In the foot gearbox of a toy robot the same gear serves at two places, each time slowing the drive 4:1 and passing it on, so four go into a robot and 200,000 are needed a year. It runs free on a fixed 2 mm steel pin in 6.7 mm of axial room; a 10-tooth pinion of module 0.5, with a profile shift of +0.35, drives it from 12.5 mm away, and it drives either its own twin at 12.5 mm or a 42-tooth wheel, shifted −0.35, at 13 mm. A 3.5 mm axle passes 13 mm from the pin, so nothing may reach beyond 11.2 mm, and with the robot's wheels blocked the output tooth carries 15 N; the faster of the two turns at about 1,100 rpm.

Four to one from a 10-tooth pinion means a 40-tooth wheel, and the output needs a 10-tooth pinion again, so both are moulded as one acetal piece. That leaves no joint between them to slip, and acetal runs on the steel pin in a 2.1 mm bore.

The wheel's teeth are shifted −0.35 and the pinion's +0.35. This thickens the small pinion's weak roots, and since the shifts cancel, the centres stay at 12.5 and 13 mm. The wheel's tips reach 10.3 mm and clear the passing axle by 0.9 mm.

The wheel is 2.8 mm wide and the pinion 3.6 mm, together 6.4 mm, which leaves 0.3 mm of end play. The pinion is the wider, so that it still covers the full width of its twin's wheel when the gears float. A ring-shaped groove thins the wheel's web to 1.5 mm, close to the rim's thickness, so the teeth shrink evenly and stay round.

The model, in CadQuery:

```python
"""Step gear. Wheel and pinion in one, free on a steel pin."""

import math
import cadquery as cq

PIN_LEAD = 0.3
MODULE = 0.5
SHIFT = 0.35
BACKLASH = 0.1
PINION_TEETH = 10
GEAR_TEETH = 40
GEAR_WIDTH = 2.8
PINION_WIDTH = 3.6
GEAR_PIN = (2, 16)


def polar(radius, angle):
    return radius * math.cos(math.radians(angle)), radius * math.sin(math.radians(angle))


def gear_outline(teeth, shift, height=0):
    """Involute teeth of 20 degrees, the first along +X."""
    pressure, pitch = math.radians(20), MODULE * teeth / 2
    base, tip, root = pitch * math.cos(pressure), pitch + MODULE * (min(1, 1.2 - shift) + shift), pitch - MODULE * (1.25 - shift)
    involute = lambda r: math.tan(a := math.acos(min(base / r, 1))) - a
    thickness = MODULE * (math.pi / 2 + 2 * shift * math.tan(pressure)) - BACKLASH / 2
    half = lambda r: math.degrees(thickness / 2 / pitch + involute(pitch) - involute(r))
    radii = (root, (max(root, base) + tip) / 2, tip)
    outline = cq.Workplane("XY", origin=(0, 0, height)).moveTo(*polar(root, -half(root)))
    for k in range(teeth):
        up, down = ([polar(r, k * 360 / teeth + way * half(r)) for r in radii] for way in (-1, 1))
        if k > 0:
            outline = outline.lineTo(*up[0])
        outline = outline.threePointArc(up[1], up[2]).lineTo(*down[2]).threePointArc(down[1], down[0])
    return outline.close()


r = GEAR_PIN[0] / 2 + 0.05
recess = (
    cq.Workplane("XZ")
    .polyline([(3.8, 1.5), (7.6, 1.5), (7.8, GEAR_WIDTH), (3.6, GEAR_WIDTH)])
    .close()
    .revolve(360, (0, 0, 0), (0, 1, 0))
)
pinion = gear_outline(PINION_TEETH, SHIFT, GEAR_WIDTH).extrude(PINION_WIDTH)
gear = (
    gear_outline(GEAR_TEETH, -SHIFT)
    .extrude(GEAR_WIDTH)
    .cut(recess)
    .union(pinion)
    .faces("<Z")
    .workplane(origin=(0, 0, 0))
    .cskHole(2 * r, 2 * (r + PIN_LEAD), 90)
)

result = gear
```
